180 a year of the piece that joins a wrist joint's gear to the next link. Take the seam plane as zero, plus toward the gear.

Gear side: its output face lies at +4, 50 mm across, with eight M3 threads on a 44 mm circle, the first at 22.5°. The joint's housing turns round the piece: bore 70.05 mm, from +1.6 upward. A 67 x 1.5 O-ring seals that gap. A 10.03 mm wire tube is pressed in on the axis.

Link side: a port of 64 mm bore, 8.8 deep, with six radial M3 countersunk screws at -4.1, the first at 30°. A 3 mm pin at 180° enters its keyway, so that the joint closes one way only. Screwdriver access to the gear's screws is from this side, before the link goes on.

Torque is 11 Nm, 28 Nm at peak. Splash water and disinfectant reach the seam.

Both sides centre on one axis, so the flange is turned from 6061-T6 bar, then drilled. Its 4 mm web sits between gear and link. Eight M3 screws go through the web into the gear; at 28 Nm each carries 28 / 0.022 / 8 = 159 N.

Toward the gear, a lip 3 mm high fits round the 50 mm output and centres it. The rim is 69.6 mm wide, 0.2 mm clear of the turning housing, and its groove squeezes the O-ring from 1.5 to 1.3 mm.

Toward the link, a spigot of 63.95 mm enters the port by 8 mm. Its wall is 6.7 mm thick, enough for six radial M3 threads, and has a reamed hole for the pin. The 50.6 mm bore inside leaves the gear's screw heads open to a key.

CAD program (build123d, mm):

```python
"""Small output flange."""

import math
from dataclasses import dataclass
from build123d import *

@dataclass(frozen=True)
class WaveSpring:
    """A stock wave spring of flat wire, which gives newtons at its fitted height."""

    bore: float
    outside: float
    fitted: float
    free: float
    newtons: float
    turns: int


class Small:
    """Sizes of the joint module of the three wrist axes. z runs from the seam plane toward the gear."""

    name = "Small"
    r, wall, face_z = 37.5, 3, 1.6
    port_z, port_x, port_r, port_core_r, blend = 48, 46.65, 36.8, 31, 3
    neck_r, band_w, band_t, seam_z = 36.3, 8.8, 1.2, -4.1
    spigot_r, spigot_l, spigot_bore_r, seam_m, seam_l, seam_n = 32, 8, 25.3, 3, 10, 6
    flange_r, web_t, seam_pin_l = 34.8, 4, 8
    window = (26, 32, 55)
    rim_z, rim_slope, cap_z, cap_slope, cap_edge, cap_wall = 75, 20, 102, 0, 10, 2.5
    post_at, post_r, cap_m, cap_l, well_floor = 31.3, 3, 2.5, 10, 5
    # strain wave gear unit, size 14
    gear_r, gear_z, gear_grip, gear_bolt_r, gear_m, gear_l = 35, 27.5, 14, 32, 3, 20
    gear_n, gear_start, out_n = 8, 22.5, 8
    spline_r, race_r, cup_r, out_bolt_r, out_l, wave_r = 25, 27, 18, 22, 10, 6.75
    shaft_seal, tube_seal, seal_z = (14, 21, 3), (11, 17, 4), 25
    brim_ring, face_ring, seam_ring = (56, 1), (37.5, 1), (67, 1.5)
    floor_z, ledge_z, sleeve_z, sleeve_r = 31, 34.5, 57, 25
    stator_r, stator_bore_r, stack, winding = 22, 13.5, (39, 51), 3
    rotor_bore_r, rotor_z = 9, (38, 52)
    bearing, front_z, rear_z = (15, 24, 5), 29, 55  # 6802
    rotor_spring = WaveSpring(19.5, 23.5, 1.6, 3.5, 60, 1)
    plate_r, plate_t, plate_bolt_r, plate_m, plate_l = 28, 5.5, 25.2, 2.5, 10
    shaft_bore_r, shaft_end_z, star_seat_r, star_z, star_t, star_r = 5.75, 74, 6.75, 65, 1.5, 13
    star_hub_r, star_undercut, pin_stroke, thrust_t, flats = 10.2, 18, 3, 0.8, 12.6
    lining, shim_t = (15, 20, 0.5), 0
    star_spring = WaveSpring(15, 20, 2.7, 6.3, 35, 3)  # unshimmed, the star slips at 0.14 to 0.27 Nm; weight and payload ask 0.08, the gear allows 0.38
    hub_r, disc_r, set_m, set_l, set_hole = 11, 16, 2, 5, 1.3
    tube_bearing, tube_bearing_z, tube_bore_r = (10, 19, 5), 75, 4  # 6800
    unit_h, unit_m, unit_l, unit_holes = 8, 2, 5, (22.5, 7)
    solenoid, lead_r, lead_d = (18.5, 32, 9), 18.3, 3
    pillar_r, pillar_m, pillar_l, board_r = 23.6, 2.5, 25, 27
    core_d, core_h, core_pitch, riser_r = 1.4, 1, 2, 31  # 0.5 mm2 cores; Pico-Lock sockets, 2 high when mated, under 10.4 of room
    power_x, tie_x, bus_x, bus_y = (-16.5, 15), (-8, 22.5), (-12.8, 17.7), -7
    motor_r, phase_d, phase_pitch, socket_r = 25, 1, 1.5, 25  # 0.25 mm2 cores
    rated, peak = 11, 28  # the gear's limits; the motor would give 14 and 43 Nm


SEAM_PIN_ANGLE = 180
SEAM_PIN_D = 3
SLIP = 0.025
PITCH = {2: 0.4, 2.5: 0.45, 3: 0.5, 4: 0.7, 5: 0.8, 6: 1, 8: 1.25, 12: 1.75}
CLEAR = {2: 2.4, 2.5: 2.9, 3: 3.4, 4: 4.5, 5: 5.5, 6: 6.6, 8: 9, 12: 13.5}
SINK, SUNK = 2.24, 0.2  # a countersunk head's width over its thread, and how far it lies under the face
FLIP = Rot(180, 0, 0)


def tan(degrees):
    return math.tan(math.radians(degrees))


def polar(r, degrees):
    return r * math.cos(math.radians(degrees)), r * math.sin(math.radians(degrees))


def spread(count):
    """Even angles, half a step off the x axis."""
    return [(k + 0.5) * 360 / count for k in range(count)]


def circle_of(r, angles, z, down=False):
    """Places on a bolt circle; down: their z points down."""
    return [Pos(*polar(r, a), z) * (FLIP if down else Location()) for a in angles]


def radially(r, angles, z):
    """Places round a barrel, their z pointing outward."""
    return [Rot(0, 0, a) * Pos(r, 0, z) * Rot(0, 90, 0) for a in angles]


def outline(*points, on=Plane.XZ):
    """A closed sketch through points. A third number breaks that corner: a chamfer, or a radius if negative."""
    with BuildSketch(on) as sketch:
        with BuildLine():
            Polyline(*[p[:2] for p in points], close=True)
        make_face()
        for u, v, size in (p for p in points if len(p) == 3):
            corner = sketch.vertices().sort_by_distance((u, v, 0))[0]
            chamfer(corner, size) if size > 0 else fillet(corner, -size)
    return sketch.sketch


@dataclass
class Holes:
    """Like holes. Each place is a mouth, with z out of the hole. kind: drill, tap or ream; bore: a counterbore's width and depth."""

    places: list
    d: float
    depth: float
    kind: str = "drill"
    blind: bool = False
    sunk: float = 0  # thread size of a countersunk screw
    bore: tuple = ()
    fine: float = 0  # pitch, if not coarse
    cone: float = 0  # width of any other countersink
    bottomed: bool = False  # a blind hole that the reamer cuts to a flat end

    @property
    def pitch(self):
        return self.fine or PITCH[self.d]

    @property
    def drill_d(self):
        return round(self.d - {"drill": 0, "ream": 0.2}[self.kind] if self.kind != "tap" else self.d - self.pitch, 2)

    @property
    def drill_depth(self):
        return self.depth + (self.blind and not self.bottomed) * {"drill": 0, "ream": 1, "tap": self.kind == "tap" and 2 * self.pitch}[self.kind]

    @property
    def sink_d(self):
        return round(SINK * self.sunk + 2 * SUNK, 2) if self.sunk else self.cone


def drill(*patterns):
    for h in patterns:
        r, core, above = h.d / 2, h.drill_d / 2, 1.1 if h.sink_d else 0.3
        mouth = [(r, above)]
        if h.sink_d:
            mouth = [(h.sink_d / 2 + above, above), (r, r - h.sink_d / 2)]
        if h.bore:
            mouth = [(h.bore[0] / 2, above), (h.bore[0] / 2, -h.bore[1]), (r, -h.bore[1])]
        end = [(r, -h.depth), (0, -h.depth)]
        if h.blind and not h.bottomed:
            end = [(r, -h.depth), *([(core, -h.depth), (core, -h.drill_depth)] if h.kind != "drill" else []), (0, -h.drill_depth - core * tan(31))]
        tool = revolve(outline((0, above), *mouth, *end), Axis.Z, mode=Mode.PRIVATE)
        with Locations(*h.places):
            add(tool, mode=Mode.SUBTRACT)


def seam_pin_places(j, r):
    return radially(r, [SEAM_PIN_ANGLE], j.seam_z)


def spigot_holes(j):
    wall = j.spigot_r - j.spigot_bore_r + 0.5
    return [Holes(radially(j.spigot_r, spread(j.seam_n), j.seam_z), j.seam_m, wall, "tap"), Holes(seam_pin_places(j, j.spigot_r), SEAM_PIN_D, wall, "ream")]


def output_places(j, z=0):
    return circle_of(j.out_bolt_r, spread(j.out_n), z, down=True)


def output_holes(j):
    return Holes(output_places(j), CLEAR[j.gear_m], j.web_t)


def seam_groove(j):
    """Root radius and flanks of the turning seam's O-ring groove; it squeezes the greased ring by an eighth."""
    return j.gear_r - 1.3, j.web_t - 0.5, j.web_t + 1.5


def flange_rim(j):
    """An output's outline from its rim to the wire tube's seat."""
    (root, z0, z1), lip = seam_groove(j), j.web_t + 3
    return [(j.flange_r, z0), (root, z0), (root, z1), (j.flange_r, z1), (j.flange_r, lip, 0.5), (j.spline_r + SLIP, lip, 0.5), (j.spline_r + SLIP, j.web_t), (j.tube_bearing[0] / 2, j.web_t, 0.4)]


j = Small

with BuildPart() as piece:
    revolve(outline((j.tube_bearing[0] / 2, 0), (j.spigot_bore_r, 0), (j.spigot_bore_r, -j.spigot_l), (j.spigot_r - SLIP, -j.spigot_l, 0.6), (j.spigot_r - SLIP, 0), (j.flange_r, 0, 0.3),
                    *flange_rim(j)), Axis.Z)
    drill(output_holes(j), *spigot_holes(j))

result = piece.part
```
